This is the front end of a plotter's removable bed: the user's grip, and the housing for a small high-voltage board. 20,000 a year.

Origin: machine's middle, z from the table.

- Deck pocket: x ±155.3, open at the front face, y -252.5; top flush at z 80, lower edge z 45. From y -241.5 back it has a floor at z 47.5, up to a rear wall at y -213.8. Behind that the deck lies at z 75.6 as far as y -201.2.
- Bed panel, 309 wide, bonded on at z 78.1; it starts at y -214 and needs 12 mm of support.
- A deck key, 7.9 wide, reaches forward to y -208 at x 0, z 75.6 to 78.1, and stops the bed.
- A sprung bolt each side enters 3.1 mm at y -227 to -218, z 70.8 to 74.8. Its rear flank is a 12 degree wedge, its front a 27 degree ramp.
- A floor plate at z 47.5 carries the board; its screw seats are at z 66, (±138, -234).
- Contact block in the rear: x 98 to 116, up to z 63.6.
- Two leads rise to the panel at x -104 and -84.

The lip is an ABS box with 2.5 mm walls, open below so that the board goes in on its floor plate. Draft thins the rear wall to 1.9 mm at its lower edge. Two bosses inside take the plate's screws.

A shelf 2.5 mm thick runs back to y -202 and gives the panel its 12 mm of bonding width. A notch 8 mm wide and 6 mm deep in the shelf meets the deck's key. The key both centres the bed to 0.1 mm and stops it.

Each end has a hole for its bolt, flared at the bolt's own 12 degrees. The wedge then bears on a matching face and draws the bed back against the key. The rear corner, which meets the bolt first, is cut at 27 degrees to match the ramp, so pushing the bed in opens the clips by itself. Two slides in the mould form these holes.

The rear wall is open over 27 mm for the contact block, and a separate way lets the leads up to the panel.

The model, in CadQuery:

```python
"""Bed lip."""

import math
import cadquery as cq

WIDTH = 611
DEPTH = 505
DECK_Z = 80
BAND_Z = 45
PLINTH_IN = 12
DRAFT = 0.6
RIM_T = 2.5
BED_X = 154.5
BED_Y = (-214, 93)
BED_GAP = 0.8
PANEL_T = 1.6
SKIN_T = 0.1
FILM_T = 0.2
PANEL_Z = DECK_Z - PANEL_T - SKIN_T - FILM_T
LIP_WALL, LIP_SHELF = 2.5, 12  # the shelf carries the electrode panel
LIP_Z, SHELF_Z = BAND_Z + RIM_T, PANEL_Z - LIP_WALL
LOCATOR_W = 8
LOCATOR_L = 6
CLIP_Y = -221
CLIP_Z = (70.8, 76.8)
CLIP_W = 12
BOLT_Y = 3
BOLT_WEDGE = 12
BOLT_RAMP = 27
BED_SOCKET_X = 107
BED_SOCKET_Z = 58.6
SOCKET_EAR = 8.5
PILOT = 2.4
BOSS_D = 6
ELECTRODE_LEADS = (-104, -84)
LIP_SCREWS, LIP_SCREW_Z = [(x, -234) for x in (-138, 138)], 66


def slope(degrees):
    return math.tan(math.radians(degrees))


def block(z0, z1, x0, x1, y0, y1, draft=0):
    """A rectangle at z0, extruded up to z1; with draft it narrows on the way."""
    plane = cq.Workplane("XY", origin=((x0 + x1) / 2, (y0 + y1) / 2, z0))
    return plane.rect(x1 - x0, y1 - y0).extrude(z1 - z0, taper=draft)


def pins(start, end, d, spots, draft):
    """Round pins of diameter d at start; with draft they narrow toward end."""
    length = abs(end - start)
    way = cq.Vector(0, 0, 1 if end > start else -1)
    pin = cq.Solid.makeCone(d / 2, d / 2 - length * slope(draft), length, cq.Vector(0, 0, start), way)
    return cq.Workplane("XY").pushPoints(spots).eachpoint(lambda loc: pin.moved(loc))


def lip_form(inset, rear=BED_Y[0] + 5):
    return block(BAND_Z, DECK_Z - inset, -BED_X + inset, BED_X - inset, -DEPTH / 2 + inset, rear, DRAFT)


def lip_bolt_holes():
    """The bolt's hole, which is flared all round at the angle of the bolt's wedge, and the ramp on the corner that meets the bolt first."""
    x, rear, low, high = BED_X + 1, BED_Y[0] - BED_GAP, CLIP_Z[0] - 1.2, CLIP_Z[1] - 0.8
    y0, y1 = CLIP_Y - CLIP_W / 2 - 1, CLIP_Y + BOLT_Y + slope(BOLT_WEDGE)
    hole = (
        cq.Workplane("YZ", origin=(-x, (y0 + y1) / 2, (low + high) / 2))
        .rect(y1 - y0, high - low)
        .extrude(5, taper=BOLT_WEDGE)
    )
    ramp = (
        cq.Workplane("XY", origin=(0, 0, low))
        .polyline([
            (-x, rear - 2.6),
            (-(BED_X - 0.2), rear - 2.6),
            (-(BED_X - 0.2 - 3.6 * slope(BOLT_RAMP)), rear + 1),
            (-x, rear + 1),
        ])
        .close()
        .extrude(high - 0.6 - low)
    )
    return [hole, ramp]


def lip_lead_way():
    """For the electrodes' leads."""
    return block(LIP_Z, PANEL_Z, ELECTRODE_LEADS[0] - 4, ELECTRODE_LEADS[1] + 4, BED_Y[0] - BED_GAP - 4, BED_Y[0] + 8, 1)


rear, under, shelf = BED_Y[0] - BED_GAP, DECK_Z - LIP_WALL, BED_X - 1.2

lip = lip_form(0).faces(">Z").edges("<Y").fillet(1)
# inside radii are half the wall
room = lip_form(LIP_WALL, rear - LIP_WALL + 0.3).edges("not <Z").fillet(LIP_WALL / 2)
lip = (
    lip.cut(room)
    .cut(block(BAND_Z, DECK_Z, -WIDTH, WIDTH, rear, 0))
    .cut(block(BAND_Z, LIP_Z, -WIDTH, WIDTH, -DEPTH / 2 + PLINTH_IN - 1.5, 0))
    .cut(block(LIP_Z, SHELF_Z, -shelf, shelf, rear - 0.3, 0, DRAFT))  # the rear wall's draft
    .union(block(SHELF_Z, PANEL_Z, -shelf, shelf, rear - 1, BED_Y[0] + LIP_SHELF))
)
lip = lip.edges(cq.selectors.NearestToPointSelector((0, rear, SHELF_Z))).fillet(1)  # under the shelf
lip = lip.edges(cq.selectors.NearestToPointSelector((0, rear, PANEL_Z))).fillet(BED_GAP - 0.1)  # before the panel's edge

locator_y = BED_Y[0] + LIP_SHELF
socket_w = 2 * SOCKET_EAR + 10
lip = (
    lip.cut(block(SHELF_Z, PANEL_Z, -LOCATOR_W / 2, LOCATOR_W / 2, locator_y - LOCATOR_L, locator_y + LOCATOR_L))
    .cut(block(LIP_Z, BED_SOCKET_Z + 5.5, BED_SOCKET_X - socket_w / 2, BED_SOCKET_X + socket_w / 2, rear - 4, rear + 2, 1))
    .cut(lip_lead_way())
    .union(pins(under, LIP_SCREW_Z, BOSS_D + 0.4, LIP_SCREWS, 1))
    .cut(pins(LIP_SCREW_Z, under, PILOT, LIP_SCREWS, DRAFT))  # cored holes for tapping screws
)
for tool in lip_bolt_holes():
    lip = lip.cut(tool).cut(tool.mirror("YZ"))

result = lip
```
